- The frame of a demolition grapple has a service window in each of its two faces. This part closes one and must come off on site with a hand tool.
- Window: 150 × 60 mm with round ends, in 15 mm plate. Its centre is the datum.
- An overhanging plate runs along the top, welded to the face, its underside 53 mm above the datum. The face is 274 mm wide.
- It keeps rubble and mud out. It carries no working load, but gets knocked.
- Outdoors, all weathers.
- Needed: 600 a year.

A flat lid is enough, since nothing loads it but knocks. It is cut from 3 mm S355 sheet and painted black, with no bending or welding.

At 222 × 86 mm it laps the window by 36 mm at the ends and 13 mm above and below. Its upper edge stays 10 mm under the overhang, which leaves room for the fillet weld in that corner, with legs of some 8 mm. A cover 102 mm high would lap the window by 21 mm but stop only 2 mm under the overhang: the weld would reach about 6 mm too low and keep it from lying flat. Corners of 30 mm radius leave no sharp corner for rubble to catch.

Four 6.6 mm holes for M6 screws stand 160 × 66 mm apart. Their centres lie 18 mm outside the window's edge, in full plate, and 10 mm inside the cover's own edge. Four screws let one person remove it with a single key.

The model, in FreeCAD:

```python
"""Cover."""

import FreeCAD as App
import Part
from FreeCAD import Vector

COVER_W = 222
COVER_H = 86  # clears the weld under the overhang
COVER_R = 30
COVER_T = 3

cover = Part.makeBox(
    COVER_W, COVER_H, COVER_T, Vector(-COVER_W / 2, -COVER_H / 2, 0)
)
corners = [
    e for e in cover.Edges
    if abs(e.Vertexes[0].Z - e.Vertexes[-1].Z) > COVER_T / 2
]
cover = cover.makeFillet(COVER_R, corners)

# screws
screws = [
    Part.makeCylinder(6.6 / 2, COVER_T, Vector(x, y, 0))
    for x in (-160 / 2, 160 / 2)
    for y in (-66 / 2, 66 / 2)
]
cover = cover.cut(screws)

result = cover
Part.show(result)
```
